- Link that holds two hinged frames of a toy crawler at a chosen angle.
- Datum: hinge axis; middle plane z 0; angles from the upright.
- Each frame needs three settings, 13° apart. Its M2.5 × 16 lock screw sits on radius 34.5, at 27, 40 or 53° to its own side. The nut, 2 thick, bears on the face at z 2.5; the head comes from the other side.
- Each screw pushes along the arc, with up to 62 N in the 27° hole and 54 N in the 53° one.
- A two-part yoke grips the middle: pads at z ±1.3, 3 mm screws at x ±8.35, y 33.5, and 2.4 mm pegs at x 0, y 34.5.
- Within x ±4.5 the yoke leaves 5.2 mm between its halves, and a cap closes it at y 39.1.
- Children undo the lock screws often. Needed: 20,000 a year.

Six lock holes and a grip in the middle make this an arc of 132°, moulded in ABS and parted on the middle of its web.

The web is 2.6 mm thick, to fit between the pads, and runs from radius 30.5 outward. A rim 5 wide and 1.2 thick closes it at radius 39 and stiffens it. The worst section is at a yoke screw's hole, with the lock screw in the outermost hole: 54 N × 7.7 mm / 31 mm³ = 13 MPa in bending, and about 3 more in tension, where ABS yields near 42.

The holes stand 7.8 mm apart, which leaves room between bosses 6 across. Each boss runs from the nut's face at z 2.5 to a seat for the head at z −4.6. The screw therefore clamps on solid plastic and bears over 7.1 mm, at 62 / (2.5 × 7.1) = 3.5 MPa. The lock holes are 2.65 mm, so the screw passes freely and cuts no thread that would wear.

The part in CadQuery (millimetres):

```python
"""Brace."""

from math import cos, radians, sin, tan
import cadquery as cq

DRAFT, PIN_DRAFT = 1, 0.6
RIB = 1.2
LEAD_IN = 0.3
PLAY = 0.2
SETTING_STEP = 13  # between the three settings
BRACE_R, BRACE_OUTER, BRACE_INNER = 34.5, 39, 30.5
BRACE_WIDTH, BRACE_WEB, BRACE_SWEEP = 5, 2.6, 66
LOCK_ANGLE, CLAMP_ANGLE = 40, 14
LOCK_HOLE = 2.65
LOCK_BOSS = 6
LOCK_SEAT = 4.6
YOKE_PEG = 2.4


def polar(r, angle, centre=(0, 0)):
    return centre[0] + r * cos(radians(angle)), centre[1] + r * sin(radians(angle))


CLAMP_SCREW = (3, 10)
SIDES = (-1, 1)


def turned(points):
    """A closed profile of (radius, z) points, revolved about Z."""
    return cq.Workplane("XZ").polyline(points).close().revolve(360, (0, 0, 0), (0, 1, 0))


def lock_boss():
    """A round boss, drafted where it stands out below the brace."""
    r, half = LOCK_BOSS / 2, BRACE_WIDTH / 2
    tip = r - (LOCK_SEAT - half) * tan(radians(DRAFT))
    return turned([(0, -LOCK_SEAT), (tip, -LOCK_SEAT), (r, -half), (r, half), (0, half)])


def lock_room():
    """The room of a lock hole: a lead-in, the drafted core up to z = 0, then a round bore."""
    r, slope = LOCK_HOLE / 2, tan(radians(PIN_DRAFT))
    z = (LEAD_IN - LOCK_SEAT) / (1 - slope)  # where the lead-in meets the drafted core
    return turned(
        [
            (0, -LOCK_SEAT),
            (r + LEAD_IN, -LOCK_SEAT),
            (r - z * slope, z),
            (r, 0),
            (r, BRACE_WIDTH / 2),
            (0, BRACE_WIDTH / 2),
        ]
    )


CLAMP_AT = polar(BRACE_R, 90 + CLAMP_ANGLE)
LOCK_HOLES = [polar(BRACE_R, 90 + side * (LOCK_ANGLE + k * SETTING_STEP)) for side in SIDES for k in (-1, 0, 1)]


def arc_band(inner, outer, sweep, inner_sweep=None):
    """Part of a ring that is symmetric about +y."""
    low = inner_sweep or sweep
    return (
        cq.Workplane("XY")
        .moveTo(*polar(outer, 90 - sweep))
        .threePointArc((0, outer), polar(outer, 90 + sweep))
        .lineTo(*polar(inner, 90 + low))
        .threePointArc((0, inner), polar(inner, 90 - low))
        .close()
    )


def make_brace():
    brace = (
        arc_band(BRACE_OUTER - RIB, BRACE_OUTER, BRACE_SWEEP)
        .extrude(BRACE_WIDTH / 2, both=True)
        .edges("%CIRCLE")
        .edges(cq.selectors.RadiusNthSelector(-1))
        .fillet(0.5)
    )
    web = arc_band(BRACE_INNER, BRACE_OUTER - RIB, BRACE_SWEEP - 1, BRACE_SWEEP - 9)
    brace = brace.union(web.extrude(BRACE_WEB / 2, both=True))

    boss = lock_boss()
    for x, y in LOCK_HOLES:
        brace = brace.union(boss.translate((x, y, 0)))

    rib = arc_band(BRACE_R - 0.5, BRACE_R + 0.5, SETTING_STEP + 5).extrude(BRACE_WEB / 2 + 0.7, both=True)
    for side in SIDES:
        brace = brace.union(rib.rotate((0, 0, 0), (0, 0, 1), side * LOCK_ANGLE))

    room = lock_room()
    for x, y in LOCK_HOLES:
        brace = brace.cut(room.translate((x, y, 0)))

    clamp_holes = (
        cq.Workplane("XY")
        .pushPoints([CLAMP_AT, (-CLAMP_AT[0], CLAMP_AT[1])])
        .circle((CLAMP_SCREW[0] + PLAY) / 2)
        .extrude(BRACE_WIDTH, both=True)
    )
    peg_hole = (
        cq.Workplane("XY")
        .center(0, BRACE_R)
        .circle(YOKE_PEG / 2 + 0.05)
        .extrude(BRACE_WIDTH, both=True)
    )
    return brace.cut(clamp_holes).cut(peg_hole)


result = make_brace()
```
